Carries one end of a cross cutter up and down by 180 mm. Positions (back, up) in mm from the lower end of the vertical guide rail, with the plate at its lowest:

- Two guide blocks at (0, 45) and (0, 165), each with M5 threads 36 high by 32 wide.
- Cutter: M8 threads at (−108, 65), (−85, 130), (−100, 190).
- Rack: M6 threads at (63, 110), (63, 200), (63, 290); pitch line at x = 76.
- Fixed stops, 20 mm round, at (52, 11) and (60, 519). They must act 4 mm past the range.
- Inductive switches face the plate at (38, 323) and (38, 507), and must change within 2 mm of the range's ends.
- A cable arm (two M5 screws) and an earth stud (M4) ride along.
- Worst load: 2,000 N from the rack if the cutter jams, 210 mm ahead of the rail.
- 80 a year, used at both ends.

A jam puts a couple of 2,000 N × 0.286 m = 572 N·m on the plate. The blocks, 120 mm apart, answer with 4.8 kN each. Beside them the plate is 277 mm tall, so 10 mm aluminium sees only about 3 MPa. The thickness gives the M5 cable-arm threads two diameters and keeps the plate stiff sideways.

The outline does the stopping and sensing. A step in the lower edge, at z = 25, sits 4 mm above the lower stop. An ear at the rear rises to z = 325 and meets the upper stop 4 mm after the full 180 mm. The same ear's top edge passes both switches within 2 mm of the ends, so no separate flag is needed.

The plate is laser-cut to 199 × 330 mm, then drilled and tapped in a jig. All holes go straight through and nothing is countersunk, so the same plate turns over for the other end.

The part in FreeCAD (millimetres):

```python
"""Lift plate."""

import math
import FreeCAD as App
import Part
from FreeCAD import Vector

CLEAR = {3: 3.4, 4: 4.5, 5: 5.5, 6: 6.6, 8: 9, 10: 11}  # ISO 273 medium
BLOCK_BOLTS = (36, 32)
LIFT_GUIDE, LIFT_BLOCK_Z = (90, 920), (965, 1085)
LIFT_T = 10
LIFT_OUTLINE = [(-36, 915, 5), (126, 915, 5), (126, 945, 4), (163, 945, 5), (163, 1245, 5), (100, 1245, 5), (100, 1192, 8), (18, 1192, 10), (-36, 1152, 10)]
LIFT_BOLTS = ((-18, 985), (5, 1050), (-10, 1110))
LIFT_AXIS = (190, 1210)
LIFT_MODULE = 2
LIFT_TEETH = 24
LIFT_R = LIFT_MODULE * LIFT_TEETH / 2
RACK_SCREWS = (-180, -90, 0)
CABLE_ARM_SCREWS = ((-14, 1155), (55, 1180))
LIFT_EARTH = (152, 985)


def polar(start, length, angle):
    return (start[0] + length * math.cos(math.radians(angle)), start[1] + length * math.sin(math.radians(angle)))


def turned(centre, offset, angle=0):
    return polar(polar(centre, offset[0], angle), offset[1], angle + 90)


def square(centre, pitch, angle=0):
    """Four places round a centre; pitch is one size or two."""
    a, b = pitch if isinstance(pitch, tuple) else (pitch, pitch)
    return [turned(centre, (i * a / 2, j * b / 2), angle) for i in (-1, 1) for j in (-1, 1)]


def about(datum, points):
    """Side-view places, measured from a piece's own datum."""
    return [(p[0] - datum[0], p[1] - datum[1], *p[2:]) for p in points]


RACK_X = LIFT_AXIS[0] - LIFT_R
RACK_SCREW_X = RACK_X - 13


def outline(corners):
    """A face through corners (x, y, radius), anticlockwise."""
    arcs = []
    for k, (x, y, radius) in enumerate(corners):
        corner = Vector(x, y, 0)
        come = (corner - Vector(*corners[k - 1][:2], 0)).normalize()
        go = (Vector(*corners[(k + 1) % len(corners)][:2], 0) - corner).normalize()
        hand, inward = math.copysign(1, come.cross(go).z), (go - come).normalize()
        centre = corner + inward * (radius / math.sqrt((1 + come.dot(go)) / 2))
        r = hand * radius
        arcs.append((centre + Vector(come.y, -come.x, 0) * r, centre - inward * radius, centre + Vector(go.y, -go.x, 0) * r))
    edges = []
    for k, arc in enumerate(arcs):
        edges.append(Part.LineSegment(arcs[k - 1][2], arc[0]).toShape())
        edges.append(Part.Arc(*arc).toShape())
    return Part.Face(Part.Wire(edges))


def pierce(shape, places, d):
    """Round holes through the plate."""
    return shape.cut([Part.makeCylinder(d / 2, LIFT_T + 2, Vector(x, y, -1)) for x, y in places])


def here(points):
    return about(LIFT_GUIDE, points)


plate = outline(here(LIFT_OUTLINE)).extrude(Vector(0, 0, LIFT_T))
plate = pierce(plate, here([p for z in LIFT_BLOCK_Z for p in square((LIFT_GUIDE[0], z), BLOCK_BOLTS, 90)]), CLEAR[5])
plate = pierce(plate, here(LIFT_BOLTS), CLEAR[8])
plate = pierce(plate, here([(RACK_SCREW_X, LIFT_AXIS[1] + z) for z in RACK_SCREWS]), CLEAR[6])
plate = pierce(plate, here(CABLE_ARM_SCREWS), 5)
plate = pierce(plate, here([LIFT_EARTH]), 4)

result = plate
Part.show(result)
```
